This is the back of a robot's head, screwed to the face cover. Use the nodding axis as datum, with y to the rear and z up.

The seam is the plane y = 8. Half widths there are 60 mm at z = −19, 65 at −4, 70 at 30, 73 at 70 and 71 at 104, then it domes over to z = 137. A crest, about 60 mm wide, rises to 143, and a round ear on each side, about 92 mm across and centred at y = 4, z = 70, reaches x = ±81. These forms must run on across the seam.

The face cover has bosses for 2.9 mm tapping screws at x / z = ±42 / 110 and ±50 / 28.

Inside, a servo 52 mm across, with a peak of 11 N m, lies on the axis, and leads hang 40 mm behind it. The neck is a 78 mm tube with an 84 mm rim at z = −29. The head tilts back by 25°. Allow 100 mm of depth at most. It carries only itself, and people will touch it. 150 a year.

The brief fixes the seam, so what is left is the back's depth, the screws and the neck's clearance. I let the head reach 88 mm behind the axis, which gives an even, round skull with room for the leads.

It is printed in PA12 with a 2 mm wall and painted, because 150 a year in this shape won't pay for a mould. The crest and the ears are solid, up to about 9 and 12 mm thick. On the slope round the top, between z = 104 and 113, the back runs in 14 mm over 9 mm of height, so a room set in only sideways would leave a wall of about 1 mm. The room's slope therefore also lies 2 mm lower than the skin's, which makes the wall there about (2.1 × 9 + 2 × 14) / 16.6 = 2.8 mm.

Four posts, 9.5 mm thick, run from the seam straight back to the skin. They are bored to 6.4 mm from behind, so each screw's head sits deep inside on 2.5 mm of nylon and is hidden from most sides.

The bottom stays open. At the back its edge lies 60 mm behind the axis and 19 below. Tilted back by 25°, the inside of that edge comes to about 44 mm from the neck's middle, 5 mm clear of the 78 mm tube.

That gap closes from 19 mm, so it can trap a finger. Tilted by about 10°, the edge squeezes it level against the neck's rim, only 29 mm below the axis, so the servo's 11 N m would press on it with 11 / 0.029, about 380 N. I have asked the designer of the neck's control to limit the servo to 1.5 N m before the head moves near people, which is about 50 N there. That still moves the head: about 1 kg, some 70 mm from the axis, needs at most 0.7 N m.

The part in build123d (millimetres):

```python
"""Skull shell. The back of the head."""

import math
from bisect import bisect
from functools import cache
from itertools import accumulate
from build123d import *

METRIC = {2: (0.4, 2.4, 4.4, 3.8, 1.5), 2.5: (0.45, 2.9, 5, 4.5, 2), 3: (0.5, 3.4, 6, 5.5, 2.5), 4: (0.7, 4.5, 8, 7, 3),
          5: (0.8, 5.5, 9.5, 8.5, 4), 6: (1, 6.6, 11, 10, 5), 8: (1.25, 9, 14, 13, 6)}
THIN_WALL = 2
HEAD = [(-19, -60, 60, -58, 60, 3.2), (-4, -65, 65, -76, 68, 3.4), (30, -70, 70, -86, 80, 3.4), (70, -73, 73, -88, 88, 3.2), (104, -71, 71, -82, 82, 3), (137, -60, 60, -66, 68, 2.8)]
CREST = [(84, -30, 30, -76, 76, 4), (110, -29, 29, -74, 74, 4), (143, -26, 26, -62, 64, 4)]
HEAD_SEAM = 8
HEAD_EAR = (81, 46, 70)
SKULL_SCREWS = [(-42, 110), (42, 110), (-50, 28), (50, 28)]
CUT, KEEP = Mode.SUBTRACT, Mode.INTERSECT


def seat(origin, z, x):
    """A place with its z and x axes given."""
    return Location(Plane(origin, x_dir=x, z_dir=z))


UPRIGHT = Plane((0, 0, 0), x_dir=(0, 0, 1), z_dir=(0, 1, 0))  # rows of a loft along z


def rod(d, z0, z1, mode=Mode.ADD, at=None):
    """A cylinder from z0 to z1 at each of the places."""
    with Locations(*[place * Pos(0, 0, (z0 + z1) / 2) for place in at or [Pos()]]):
        Cylinder(d / 2, abs(z1 - z0), mode=mode)


def block(x0, x1, y0, y1, z0, z1, mode=Mode.ADD):
    with Locations(((x0 + x1) / 2, (y0 + y1) / 2, (z0 + z1) / 2)):
        Box(abs(x1 - x0), abs(y1 - y0), abs(z1 - z0), mode=mode)


def outline(points, radius=0):
    """A polygon; a third number rounds that corner, and a negative one chamfers it."""
    with BuildSketch() as sketch:
        with BuildLine():
            Polyline(*[p[:2] for p in points], close=True)
        make_face()
        for x, y, *own in points:
            if r := own[0] if own else radius:
                corner = sketch.vertices().sort_by_distance((x, y, 0))[0]
                fillet(corner, r) if r > 0 else chamfer(corner, -r)
    return sketch.sketch


def hollow(room, posts=(), d=10):
    """Takes the room out of a cover, and leaves a screw post from each place out to the wall."""
    add(room.cut(*[Solid.make_cylinder(d / 2, 150, Plane(p)) for p in posts]) if posts else room, mode=CUT)


def post_holes(posts, m=3, grip=2.5, reach=70):
    rod(METRIC[m][1], 0, grip, CUT, posts)
    rod(METRIC[m][2] + 0.4, grip, reach, CUT, posts)


def section(x, y0, y1, z0, z1, n):
    """The outline across X at x. n: 2 an ellipse, 3 full, 6 nearly square."""
    y, z, edges = (y0 + y1) / 2, (z0 + z1) / 2, []
    for high in (z1 - z, z0 - z):
        turns = [k * math.pi / 400 for k in range(401)]
        rise = [abs(math.sin(t)) ** (2 / n) if 0 < k < 400 else 0 for k, t in enumerate(turns)]
        fine = [Vector(x, y + (y1 - y) * math.copysign(abs(math.cos(t)) ** (2 / n), math.cos(t)), z + high * r) for t, r in zip(turns, rise)]
        run = [0, *accumulate((b - a).length for a, b in zip(fine, fine[1:]))]
        spots = [(bisect(run, s := run[-1] * k / 12) - 1, s) for k in range(1, 12)]
        points = [fine[0], *(fine[i] + (fine[i + 1] - fine[i]) * ((s - run[i]) / (run[i + 1] - run[i])) for i, s in spots), fine[-1]]
        ways = [Vector(0, 0, way * high).normalized() * (run[-1] / 12) for way in (1, -1)]
        edges.append(Edge.make_spline(points, ways, parameters=list(range(13)), scale=False))
    return Wire(edges)


def evened(rows, count):
    """Rows at even steps, on curves that pass through the given ones and never overshoot them."""
    steps = [math.hypot(b[0] - a[0], max(abs(v - u) for u, v in zip(a[1:5], b[1:5]))) for a, b in zip(rows, rows[1:])]
    rates = [[(v - u) / h for u, v in zip(a, b)] for a, b, h in zip(rows, rows[1:], steps)]
    slopes = [rates[0], *([2 * p * q / (p + q) if p * q > 0 else 0 for p, q in zip(a, b)] for a, b in zip(rates, rates[1:])), rates[-1]]
    for i in range(count):
        s, k = i * sum(steps) / (count - 1), 0
        while k < len(steps) - 1 and s > steps[k]:
            s, k = s - steps[k], k + 1
        t, h = s / steps[k], steps[k]
        yield [(1 + 2 * t) * (1 - t) ** 2 * a + t * (1 - t) ** 2 * h * p + t * t * (3 - 2 * t) * b + t * t * (t - 1) * h * q for a, b, p, q in zip(rows[k], rows[k + 1], slopes[k], slopes[k + 1])]


def sculpted(rows, wall=0, dome=0):
    """A smooth solid along z through rows (z, x0, x1, y0, y1, n), its top domed over that depth. With wall: the room inside, which runs out of the open ends."""
    near = [(rows[max(k - 1, 0)], rows[min(k + 1, len(rows) - 1)]) for k in range(len(rows))]
    rows = [[r[0], *(r[i] + wall * math.hypot(1, (b[i] - a[i]) / (b[0] - a[0])) * (1 if i % 2 else -1) for i in range(1, 5)), r[5]] for r, (a, b) in zip(rows, near)]
    rows[0][0] -= bool(wall)
    rows[-1][0] += -wall if dome else bool(wall)
    if dome:
        z, *sides, n = rows.pop()
        rows += [[z - (dome - wall) * (1 - math.sqrt(1 - f * f)), *(v * f for v in sides), n] for f in (1, 0.97, 0.87, 0.7, 0.5, 0.3, 0.12)]
    return Solid.make_loft([UPRIGHT * section(*r) for r in evened(rows, 22 if dome else 9)])


def fore_aft(end, y, points):
    """Places on a face that looks to the front (-1) or the rear (1)."""
    return [seat((x, end * y, z), (0, end, 0), (1, 0, 0)) for x, z in points]


@cache
def head_body(wall):
    """The head's skin, or with wall its room, whose slope round the top also lies lower by the wall, so that it isn't thin there."""
    *rows, (z, *sides), top = HEAD
    return sculpted([*rows, (z - wall, *sides), top], wall, dome=24 + wall)


@cache
def head_skin():
    reach, r, z = HEAD_EAR
    with BuildPart() as head:
        add(head_body(0))
        add(sculpted(CREST, dome=18))
        for s in (-1, 1):
            ear = Pos(0, 4, z) * Rot(0, s * 90, 0)
            revolve(ear * (Plane.XZ * outline([(0, 50), (r + 8, 50), (r, reach - 9, 8), (r - 22, reach, 40), (0, reach)])), Axis(ear.position, Plane(ear).z_dir))
    return head.part


posts = fore_aft(1, HEAD_SEAM, SKULL_SCREWS)
with BuildPart() as shell:
    add(head_skin())
    hollow(head_body(THIN_WALL), posts, 9.5)
    block(-100, 100, HEAD_SEAM, 100, -50, 200, KEEP)
    post_holes(posts, reach=100)

result = shell.part
```
